- Holds 19 gold-plated contacts that meet spring probes when a robot picks up its tool. 24 V, 3 A each.
- Datum: the seat in the aluminium housing, z up, mm. Above it is a 34 mm round well; below it a 26 mm bore, with an O-ring 25 x 1.5 at its top.
- Probes stand in a hexagon, rows of 3, 4, 5, 4, 3 from front to rear, at 4.5 pitch. Contact tips must reach z +6.7.
- Each contact has a 2.4 knurl, a 2.8 collar, a tip 4.2 above the collar's seat and a solder tail 7 below it.
- A rubber lip about 32 across seals on the top face at z +2.5.
- An M2.5 screw tip enters radially from the rear at z -4.3, to key and hold the part.
- Wires leave toward the front, under the contacts.
- Coolant splash on top. 800 a year.

Nineteen insulated holes at 800 a year make 15,200 holes, so a small mould beats drilling. PBT with 30% glass insulates and holds its size. The plain grade burns, so the part takes a flame-retardant one, UL 94 V-0.

The top is a 33.6 mm disc, 2.5 thick, wide enough for the 32 mm rubber lip. A 25.7 mm spigot goes 7.2 mm down through the O-ring. It is hollowed to 21.6 mm, which leaves a wall of about 2 mm and room for the solder tails.

The contact plate is 4.2 mm thick. Its 2.2 mm holes grip the 2.4 mm knurls, and the collars rest on the top face, which puts the tips at the height asked.

A side pin in the mould forms the 2.6 mm key hole. The front half of the spigot is 2.5 mm shorter, as a way out for the wires. Walls have 1° draft, and the mould parts at the shoulder.

CAD program (build123d, mm):

```python
"""Tool block. Z = 0 is the tool plate's mating face, 7.5 above the seat that the brief measures from; +Y is the rear."""

from math import radians, sin, tan
from build123d import *

FLOOR_R = 0.5
WELL_DEPTH = 7.5
CAVITY_D = 26
KEY_HOLE_D = 2.6
KEY_HEIGHT = 4.3
TOOL_BLOCK_D, TOOL_BLOCK_TOP = 33.6, -5  # the face that the V-ring seals on
BLOCK_SPIGOT_D, BLOCK_SPIGOT_H, BLOCK_HOLLOW_D, WIRE_STEP, DRAFT = 25.7, 7.2, 21.6, 2.5, 1
TOOL_PLATE = 4.2
CONTACT_PITCH = 4.5
CONTACT_D = 2.2
TOOL_KEY_Z = -WELL_DEPTH - KEY_HEIGHT
UP = (Align.CENTER, Align.CENTER, Align.MIN)
DOWN = (Align.CENTER, Align.CENTER, Align.MAX)


def from_above(points, z):
    return Locations(*[Pos(x, y, z) for x, y in points])


def from_behind(points, y):
    return Locations(*[Pos(x, y, z) * Rot(X=-90) for x, z in points])


def drill(d, depth):
    Cylinder(d / 2, depth, align=DOWN, mode=Mode.SUBTRACT)


def turned(*profile):
    """A solid of revolution about Z, from corners (diameter, z) or (diameter, z, fillet radius)."""
    with BuildPart() as solid:
        with BuildSketch(Plane.XZ) as section:
            Polygon(*[(d / 2, z) for d, z, *_ in profile], align=None)
            for d, z, radius in [corner for corner in profile if corner[2:]]:
                fillet(section.vertices().sort_by_distance((d / 2, z))[0], radius)
        revolve(axis=Axis.Z)
    return solid.part


def drafted(height):
    """What a moulded diameter changes by over this height."""
    return 2 * height * tan(radians(DRAFT))


CONTACTS = [(CONTACT_PITCH * (k - (4 - abs(row)) / 2), CONTACT_PITCH * row * sin(radians(60)))
            for row in range(-2, 3) for k in range(5 - abs(row))]

seat, floor = -WELL_DEPTH, TOOL_BLOCK_TOP - TOOL_PLATE
end = seat - BLOCK_SPIGOT_H
with BuildPart() as block:
    add(turned((0, TOOL_BLOCK_TOP), (TOOL_BLOCK_D - drafted(TOOL_BLOCK_TOP - seat), TOOL_BLOCK_TOP),
               (TOOL_BLOCK_D, seat), (BLOCK_SPIGOT_D, seat), (BLOCK_SPIGOT_D - drafted(BLOCK_SPIGOT_H), end),
               (BLOCK_HOLLOW_D + drafted(floor - end), end), (BLOCK_HOLLOW_D, floor, FLOOR_R), (0, floor)))
    with from_above(CONTACTS, TOOL_BLOCK_TOP):
        drill(CONTACT_D, TOOL_PLATE)
    with from_behind([(0, TOOL_KEY_Z)], CAVITY_D / 2):
        drill(KEY_HOLE_D, CAVITY_D / 2)
    with Locations((0, -CAVITY_D / 2, end)):  # way out for the wires
        Box(CAVITY_D, CAVITY_D, WIRE_STEP, align=UP, mode=Mode.SUBTRACT)

result = block.part
```
